This part carries a SCARA robot's shoulder reducer on its base and ends the arm's swing. Indoors; 300 a year. Heights count from the base's top face; x points to the rear (0°).

- Base: on radius 137, Ø6 dowels at 0° and 195°, M8 threads at the other eleven 30° steps. Its rim is Ø294, with a flat pad at the rear, 160 wide at x 149, which runs on up this part to height 38.
- Reducer, on top: face at 53, Ø100 pilot, twelve M6 on Ø122 from 15°, Ø5 pin at 180°. Its Ø170 ring turns above 74; its belt drive hangs below.
- Motor plate, from below at 0: M5 at x ±52, y 56.2 and 74.2; Ø6 dowels at x ±52, y 91.2.
- Arm: underside at 102. Its stop lug sweeps radii 125 to 147 above 82 and must meet glued pads, 26 × 22 × 8, with faces at ±11.5°. A radial Ø6 zero pin enters at 180°, height 88.

Loads: 520 N m torque; 945 N m overturning, plus the arm's weight.

The part must be stiff and hollow, and its weight sits low, so I sand-cast it in iron and mill it from both sides. A deck, 14 mm thick under the screw heads, carries the reducer, inside a wall about 10 mm thick that stays clear of the sweeping lug. The flange is 20 mm thick. The arm's weight, about 40 kg at 0.6 m when stretched out, adds some 235 N m to the overturning moment, which then loads the worst M8 screw with about 2 × 1180/(11 × 0.137) = 1.6 kN.

The stop post grows from the rear of the flange. At peak torque it takes 520/0.134 = 3.9 kN, so the flange is raised to height 55 round its root. No screw can be reached under the post, which is why a dowel sits there. The two screws beside it lie in counterbores 44 mm deep. The post's flats are milled 8 mm behind the lug's stopping faces, to leave room for the pads.

Two cast ledges under the deck take the motor plate at height 0, level with the base joint, so one cut finishes both.

The part in CadQuery (millimetres):

```python
"""Upper drum. Here z counts from the floor: the base's top face, height 0 in the brief, lies at SEAM_Z = 185."""

import math
import cadquery as cq

SHOULDER_RANGE = 160
STOP_BEYOND = 1
PAD_W = 26
PAD_H = 22
PAD_T = 8
ZERO_PIN_D = 6  # a pin through two reamed holes holds shoulder or elbow at zero while its encoder is set
STOCK = 2
DRAFT = 1.2
LEAD_IN = 0.5
EDGE_BREAK = 0.4  # the chamfer on a casting's cut edges that a hand meets
PITCH = {3: 0.5, 4: 0.7, 5: 0.8, 6: 1.0, 8: 1.25, 10: 1.5}
CLEARANCE = {3: 3.4, 4: 4.5, 5: 5.5, 6: 6.6, 8: 9, 16: 18}
DOWEL_D = 6
DOWEL_DEPTH = 9
DOWEL_PRESS = 0.015


def ring(radius, count, start=0):
    """Places at even steps round a circle."""
    turns = [math.radians(start + 360 * k / count) for k in range(count)]
    return [(radius * math.cos(t), radius * math.sin(t)) for t in turns]


def pairs(places):
    """Each place and its mirror image across the x axis."""
    return [(x, side * y) for x, y in places for side in (1, -1)]


def centres(pitch, length, driven, driver):
    """The distance of the two shafts at which a belt is taut."""
    straight = length - (driven + driver) * pitch / 2
    step = (driven - driver) * pitch / math.pi
    return round((straight + math.sqrt(straight**2 - 2 * step**2)) / 4, 1)


SHOULDER_MOTOR_Y = centres(pitch=5, length=350, driven=48, driver=30)
LEDGE_EDGE = 8
PLATE_RAIL = 52
ECCENTRIC_X = -20
PLATE_SCREW_X = -2
PLATE_PIN_X = 15
ECCENTRIC_SCREWS, PLATE_SCREWS, PLATE_PINS = (pairs([(x, PLATE_RAIL)]) for x in (ECCENTRIC_X, PLATE_SCREW_X, PLATE_PIN_X))
PLATE_TAPS = ECCENTRIC_SCREWS + PLATE_SCREWS
UNIT_PILOT, UNIT_INNER_PCD, UNIT_SCREW = 100, 122, 6
UNIT_SCREWS = 12
UNIT_PIN_D = 5
PIN_PLAY = 0.05
BASE_R = 147
SEAM_Z = 185
BACK_X = 149
BACK_HALF = 80
BACK_TOP_Z = 223
DRUM_SCREW_R, DRUM_SCREW_SEAT_Z, DRUM_COUNTERBORE = 137, 196, 14
DRUM_SCREWS, DRUM_DOWELS = ring(DRUM_SCREW_R, 12)[1:], ring(DRUM_SCREW_R, 1) + ring(DRUM_SCREW_R, 1, 195)  # a dowel lies under the stop post
DRUM_FLANGE_Z, DRUM_R, DRUM_TOP_R, DRUM_TOP_Z = 205, 123, 121, 285
SECTOR_ANGLE, SECTOR_Z, ZERO_HOLE_Z, ZERO_HOLE_DEPTH = 35, 240, 273, 6
DRUM_INNER_R, DRUM_DECK_Z, DRUM_DECK_T, DRUM_PAD_R, DRUM_UNDER_R, SPOT_FACE = 112, 238, 14, 73, 71, 12
POST_X, POST_Z, POST_PAD_R, POST_CUTTER = 144, 284, 123, 8  # the shoulder's hard stop
ARM_LUG_ANGLE = 7.5


def outline(corners):
    """A polygon; a corner (u, v, radius) is rounded."""
    sketch = cq.Sketch().polygon([c[:2] for c in [*corners, corners[0]]])
    for u, v, *radius in corners:
        if radius:
            sketch = sketch.reset().vertices(cq.selectors.NearestToPointSelector((u, v, 0))).fillet(radius[0])
    return sketch.reset()


def up(z, x=0, y=0):
    return cq.Plane(origin=(x, y, z), xDir=(1, 0, 0), normal=(0, 0, 1))


def down(z, x=0, y=0):
    return cq.Plane(origin=(x, y, z), xDir=(1, 0, 0), normal=(0, 0, -1))


def lean(height, angle=DRAFT):
    return height * math.tan(math.radians(angle))


def drafted(plan, z, length, edge, angle=DRAFT):
    """A plan drawn up from a height, narrowing by the draft, with its far edge rounded."""
    return cq.Workplane(up(z)).placeSketch(plan).extrude(length, taper=angle).faces(">Z").edges().fillet(edge)


def turned(corners):
    """Half a section (r, z), revolved about z."""
    return cq.Workplane("XZ").placeSketch(outline(corners)).revolve(360, (0, 0, 0), (0, 1, 0))


def sink(plane, places, corners):
    """Cutters for a round hole with this half section at each place on a face."""
    tool = turned(corners).val()
    return cq.Workplane(plane).pushPoints(places).eachpoint(lambda loc: tool.moved(loc), True)


def drill(plane, places, d, depth, mouth=0):
    """Plain holes or counterbores with a flat end."""
    r = d / 2
    rim = [(r + mouth, 0), (r, -mouth)] if mouth else [(r, 0)]
    return sink(plane, places, [(0, 0), *rim, (r, -depth), (0, -depth)])


def tap(plane, places, size, depth):
    """Blind threads, drilled three pitches deeper."""
    r, core, end = size / 2, (size - PITCH[size]) / 2, depth + 3 * PITCH[size]
    return sink(plane, places, [(0, 0), (r, 0), (r, -depth), (core, -depth), (core, -end), (0, -end - lean(core, 20))])


def dowel_holes(plane, places, d=DOWEL_D - DOWEL_PRESS, depth=DOWEL_DEPTH):
    """Reamed blind holes with a lead-in; the drill goes 1.5 deeper."""
    r, core = d / 2, round(d - 0.2, 1) / 2
    return sink(plane, places, [(0, 0), (r + 0.3, 0), (r, -0.3), (r, -depth), (core, -depth), (core, -depth - 1.5), (0, -depth - 1.5 - lean(core, 20))])


def unit_holes(pcd):
    return ring(pcd / 2, UNIT_SCREWS, 15)


def unit_pin(pcd):
    return ring(pcd / 2, 1, 180)


SHOULDER_PLATE = cq.Plane(origin=(0, SHOULDER_MOTOR_Y, SEAM_Z), xDir=(0, 1, 0), normal=(0, 0, -1))
POST_ANGLE = 180 - SHOULDER_RANGE - STOP_BEYOND - ARM_LUG_ANGLE
POST_APEX = PAD_T / math.sin(math.radians(POST_ANGLE))
SECTOR_SCREWS = [(x, y) for x, y in DRUM_SCREWS if abs(y) < lean(x, SECTOR_ANGLE)]
DRUM_COUNTERBORES = [(SECTOR_Z, SECTOR_SCREWS), (DRUM_FLANGE_Z, [place for place in DRUM_SCREWS if place not in SECTOR_SCREWS])]


def drum_outside():
    low, top, floor = SEAM_Z - STOCK, DRUM_TOP_Z + STOCK, DRUM_DECK_Z - STOCK
    drum = turned([(0, low), (BASE_R, low), (BASE_R - 0.5, DRUM_FLANGE_Z, 4), (DRUM_R, DRUM_FLANGE_Z, 4), (DRUM_TOP_R, top), (DRUM_INNER_R + 1, top),
                   (DRUM_INNER_R - 1, floor, 5), (DRUM_PAD_R + 1, floor, 3), (DRUM_PAD_R - 3, DRUM_DECK_Z + STOCK), (0, DRUM_DECK_Z + STOCK)])

    outer, inner = ([ring(r, 1, turn)[0] for turn in (-SECTOR_ANGLE, 0, SECTOR_ANGLE)] for r in (BASE_R - 0.6, DRUM_INNER_R + 2))
    sector = (
        cq.Sketch()
        .arc(outer[0], outer[1], outer[2])
        .segment(outer[2], inner[2])
        .arc(inner[2], inner[1], inner[0])
        .segment(inner[0], outer[0])
        .assemble()
        .vertices()
        .fillet(5)
    )
    back = cq.Sketch().push([(BACK_X - 16, 0)]).rect(32, 2 * BACK_HALF).reset().vertices().fillet(4)
    near, far = (lean(x - POST_APEX, POST_ANGLE) + STOCK + 1 for x in (DRUM_INNER_R + 3, POST_X))
    post = outline([(POST_X, far, 4), (DRUM_INNER_R + 3, near, 4), (DRUM_INNER_R + 3, -near, 4), (POST_X, -far, 4)])
    return (
        drum
        .union(drafted(sector, DRUM_FLANGE_Z - 8, SECTOR_Z - DRUM_FLANGE_Z + 8, 3))
        .union(drafted(back, low, BACK_TOP_Z - low, 3.1))
        .union(drafted(post, SECTOR_Z - 4, POST_Z - SECTOR_Z + 4, 2))
    )


def drum_room():
    """The hollow under the deck, with the two ledges of the motor plate, and the bore through the deck."""
    low, pad = SEAM_Z - STOCK, DRUM_DECK_Z - DRUM_DECK_T - STOCK
    bore = UNIT_PILOT / 2 - STOCK
    plan = (
        cq.Sketch()
        .circle(DRUM_INNER_R + 1)
        .push([(side * PLATE_RAIL, SHOULDER_MOTOR_Y + ECCENTRIC_X + 40) for side in (1, -1)])
        .slot(80, 2 * LEDGE_EDGE, angle=90, mode="s")
        .reset()
        .clean()
        .vertices(cq.selectors.BoxSelector((-BASE_R, SHOULDER_MOTOR_Y, -1), (BASE_R, BASE_R, 1)))
        .fillet(6)
    )
    return (
        drafted(plan, low, pad + 2 * STOCK - low, 4, angle=1.5)
        .cut(turned([(0, pad), (DRUM_UNDER_R - 3, pad), (DRUM_UNDER_R, pad + 2 * STOCK + 1), (0, pad + 2 * STOCK + 1)]))
        .union(turned([(0, pad - 1), (bore, pad - 1), (bore - 1.5, DRUM_DECK_Z + 25), (0, DRUM_DECK_Z + 25)]))
    )


under = DRUM_DECK_Z - DRUM_DECK_T
part = drum_outside().cut(drum_room())
for z in (DRUM_TOP_Z, SEAM_Z - 10):
    part = part.cut(cq.Workplane(up(z)).box(400, 400, 10, centered=(True, True, False)))
part = (
    part
    .cut(drill(up(DRUM_TOP_Z), [(0, 0)], 2 * DRUM_PAD_R, DRUM_TOP_Z - DRUM_DECK_Z))
    .cut(drill(down(under - 2 * STOCK), unit_holes(UNIT_INNER_PCD), SPOT_FACE, 2 * STOCK))
    .cut(drill(up(DRUM_DECK_Z), [(0, 0)], UNIT_PILOT, DRUM_DECK_T + 2 * STOCK, LEAD_IN))
    .cut(drill(up(DRUM_DECK_Z), unit_holes(UNIT_INNER_PCD), CLEARANCE[UNIT_SCREW], DRUM_DECK_T))
    .cut(drill(up(DRUM_DECK_Z), unit_pin(UNIT_INNER_PCD), UNIT_PIN_D + PIN_PLAY, DRUM_DECK_T + 2 * STOCK, 0.3))
    .cut(drill(up(DRUM_SCREW_SEAT_Z), DRUM_SCREWS, CLEARANCE[8], 20))
)
for z, places in DRUM_COUNTERBORES:
    part = part.cut(drill(up(z), places, DRUM_COUNTERBORE, z - DRUM_SCREW_SEAT_Z, EDGE_BREAK))
part = (
    part
    .cut(dowel_holes(down(SEAM_Z), [(x, -y) for x, y in DRUM_DOWELS], DOWEL_D + PIN_PLAY))
    .cut(tap(SHOULDER_PLATE, PLATE_TAPS, 5, 13))
    .cut(dowel_holes(SHOULDER_PLATE, PLATE_PINS))
)

post_cutter = (
    cq.Workplane(up(POST_Z - PAD_W, POST_APEX))
    .center(POST_PAD_R + PAD_H - lean(PAD_T, 90 - POST_ANGLE), POST_CUTTER / 2)
    .slot2D(2 * PAD_H + POST_CUTTER, POST_CUTTER)
    .extrude(PAD_W + 2)
    .rotate((POST_APEX, 0, 0), (POST_APEX, 0, 1), POST_ANGLE)
)
part = part.cut(post_cutter).cut(post_cutter.mirror("XZ"))
part = part.cut(cq.Workplane("YZ", origin=(-DRUM_R, 0, ZERO_HOLE_Z)).circle(ZERO_PIN_D / 2).extrude(ZERO_HOLE_DEPTH))

# the outer edges of the seam and of the top face
rims = [edge for side in ("<Z", ">Z") for face in part.faces(side).vals() for edge in face.outerWire().Edges()]
result = part.newObject(rims).chamfer(EDGE_BREAK)
```
